The foot rest of a leg-exercise machine has a fixed metal plate behind and a removable one in front, so that the padded front can be taken off for cleaning without tools. This is the front one. Heights are from the ankle axis, widths from the middle.

- Fixed plate: flat from −26 to 157 and 126 wide, 3 thick. Four screw heads, Ø9.5 × 2.75, stand on it at ±13, at heights 31 and 67.
- A hand knob with an M5 stud comes from behind at height 122 and reaches 5 past the fixed plate.
- A 38 wide instep strap passes slots at ±52.5 to ±56.5, 50 long and centred at height 84.
- The foot rest turns ±65° about height 40, between arms whose inner faces are at ±119 and whose tops are at 22.5.
- It supports a large adult's foot to the toes and carries a push of 294 N.
- A foam pad covers the front. 400 a year.

One knob has to hold it, and one knob alone would let it turn. I use the screw heads already there: four holes go over them and stop rotation. They are cut at Ø10.4. Ø9.8 would be too tight: powder coat of up to 0.1 a side would leave Ø9.6, or 0.05 round each head, and four screw heads stray from their places by more than that. Ø10.4 leaves at least 0.35 round each head, and since the lower heads lie 91 from the knob, the plate still turns by less than half a degree. At 5 mm the plate is thicker than the heads, so the pad lies on a flat face, and the M5 stud gets about six threads and ends flush.

The plate is laser-cut 5052 aluminium, tapped and powder coated. It runs from −24, just above the fixed plate's bend, to 203 for the toes. The toe end overhangs by 46 mm. All 294 N at its tip would give 13.5 N·m over 533 mm³, or 25 MPa.

Width is set by the turning foot. At 65° a side edge passes the arm's top corner, which lies 66 mm from the plate's middle line, so I stop at 64. The heel narrows to 102. At height 84 a notch 44 high on each side leaves the strap 3 clear above and below; it covers only the last 3 at each end of the slots.

The part in CadQuery (millimetres):

```python
"""Sole plate."""

import cadquery as cq

TURN_Z = 40
FOOT_HALF = 63
HEEL_HALF = 50
FOOT_BOLTS = [(x, z) for x in (13, -13) for z in (-9, 27)]
SOLE_T = 5
SOLE_TOP = 203
SOLE_LOW = -24
KNOB_Z = 122
INSTEP_Z = 84
INSTEP_W = 38
INSTEP_SLOT_X = 54.5


def sole_outline(half, low, top, waist):
    """A foot's outline: narrow at the heel, with an arched top and a waist for the instep strap."""
    heel = half - (FOOT_HALF - HEEL_HALF)
    outline = (
        cq.Workplane("XY")
        .moveTo(half, top - 16)
        .lineTo(half, 45)
        .lineTo(heel, low)
        .lineTo(-heel, low)
        .lineTo(-half, 45)
        .lineTo(-half, top - 16)
        .threePointArc((0, top), (half, top - 16))
        .close()
        .extrude(SOLE_T)
    )
    outline = outline.edges("|Z").edges(">Y").fillet(14)
    outline = outline.edges("|Z").edges("<Y").fillet(8)
    slots = (
        cq.Workplane("XY")
        .pushPoints([(waist + 10, INSTEP_Z), (-waist - 10, INSTEP_Z)])
        .rect(20, INSTEP_W + 6)
        .extrude(SOLE_T)
        .edges("|Z")
        .fillet(2)
    )
    return outline.cut(slots)


sole = (
    sole_outline(FOOT_HALF + 1, SOLE_LOW, SOLE_TOP, INSTEP_SLOT_X - 3)
    .faces(">Z")
    .workplane(origin=(0, 0, 0))
    .pushPoints([(0, KNOB_Z)])
    .hole(2 * 2.5)
    # These holes sit over the foot plate's screw heads, which keep it from turning, with room for powder coat
    .pushPoints([(x, TURN_Z + z) for x, z in FOOT_BOLTS])
    .hole(2 * 5.2)
)

result = sole
```
